- Covers the ring of screws where a robot's upper arm meets a joint housing, and gives people a smooth surface to touch.
- Datum: the plane where the arm's flange bears on the housing, z = 0, z pointing along the arm.
- Housing: 115 mm outside, ending at z = 6.
- Flange: 108.9 mm across up to z = 8. Ten M4 socket heads stand on it, on a 98 mm circle, up to z = 12.
- Arm tube: 85 mm outside, painted. A 108.9 mm flange is glued into each end.
- Two opposite M3 threads under the tube's surface at z = 27 can hold the part.
- Fitters must reach the ten screws with the arm in place.
- Loads: knocks and hands only. Indoors, splashed water.
- 6,000 a year.

The screws must be reachable with the tube in place, so the cover is one closed ring that slides up the tube. Its bore is 85.6 mm at the narrow end, 0.6 mm over the paint. It cannot pass the 108.9 mm flanges, so it goes on the tube before they are glued in. A cracked ring cannot be changed for a new one without parting a glued joint.

It carries no arm load, and 6,000 a year suits an injection mould. PC-ABS takes knocks.

The outside starts at the housing's 115 mm, 0.2 mm clear of its end, and rounds down to 90 mm at z = 33. The wall is 2.5 mm at the wide end. That leaves 110 mm inside, clear of the flange and of the screw heads, which reach 105 mm.

Two button-head M3 screws hold it at z = 27. The thin skin gets a boss behind each one, and the heads sit in pockets at 44.5 mm radius, about level with the surface. A slide in the mould forms each pocket. The inside tapers so that the core draws out of the wide end.

The model, in CadQuery:

```python
"""Collar."""

import math
import cadquery as cq

DRAFT = 1
CLEARANCE = {2: 2.4, 2.5: 2.9, 3: 3.4, 4: 4.5}
COUNTERBORE = {3: 6, 4: 7.5}

branch_d = 115
plate = 6

UPPER_D = 85
COLLAR_HEIGHT, COLLAR_SHOULDER, COLLAR_LIP_D = 33, 17, 90
COLLAR_SCREW = 3
COLLAR_SCREW_Z = 27
COLLAR_WALL = 2.5
COLLAR_SEAT_R = 44.5
COLLAR_PLAY = 0.6  # it slides up the painted tube to uncover the flange's screws


def rise(run, degrees=DRAFT):
    return run * math.tan(math.radians(degrees))


def spaced(count, start=0):
    return [start + 360 * k / count for k in range(count)]


def half_section(*corners):
    """The sketch of a round piece from corners (diameter, z) or (diameter, z, "R", radius)."""
    points = [(d / 2, z) for d, z, *_ in corners]
    outline = cq.Sketch().polygon(points + points[:1])
    for d, z, *edge in corners:
        if edge:
            corner = cq.selectors.NearestToPointSelector((d / 2, z, 0))
            outline = outline.reset().vertices(corner).fillet(edge[1])
    return outline.reset()


def turned(*corners):
    """The round piece itself, about z."""
    return cq.Workplane("XZ").placeSketch(half_section(*corners)).revolve(360, (0, 0, 0), (0, 1, 0))


def collar_room():
    """What the mould's core leaves hollow, with a boss behind each screw"""
    base, inside = plate, branch_d - 2 * COLLAR_WALL
    room = turned((0, base), (inside, base), (inside - 0.4, COLLAR_SHOULDER - 1, "R", 8), (UPPER_D - 1, COLLAR_HEIGHT - 5), (0, COLLAR_HEIGHT - 5))
    width, height = 7, 8
    top = width / 2
    bottom = top - rise(height, 3)
    low, high = COLLAR_SCREW_Z - height / 2, COLLAR_SCREW_Z + height / 2
    bosses = (
        cq.Workplane("YZ")
        .polyline([(-bottom, low), (bottom, low), (top, high), (-top, high)])
        .close()
        .extrude(branch_d, both=True)
    )
    bore = turned((0, base), (UPPER_D + COLLAR_PLAY + 0.5, base), (UPPER_D + COLLAR_PLAY, COLLAR_HEIGHT), (0, COLLAR_HEIGHT))
    return room.cut(bosses).union(bore)


def collar_screw_room():
    """What a slide leaves hollow, along z from the screw's seat."""
    hole, head = CLEARANCE[COLLAR_SCREW], COUNTERBORE[COLLAR_SCREW]
    return turned((0, -2), (hole, -2), (hole, 0), (head, 0), (head + 2 * rise(30), 30), (0, 30))


base, outside = plate + 0.2, branch_d
collar = turned((0, base), (outside, base), (outside - 0.4, COLLAR_SHOULDER, "R", 11), (COLLAR_LIP_D + 0.2, COLLAR_HEIGHT - 4, "R", 6),
                (COLLAR_LIP_D, COLLAR_HEIGHT, "R", 1.2), (0, COLLAR_HEIGHT))
collar = collar.cut(collar_room())
pin = collar_screw_room().rotate((0, 0, 0), (0, 1, 0), 90).translate((COLLAR_SEAT_R, 0, COLLAR_SCREW_Z))
for angle in spaced(2):
    collar = collar.cut(pin.rotate((0, 0, 0), (0, 0, 1), angle))

result = collar
```
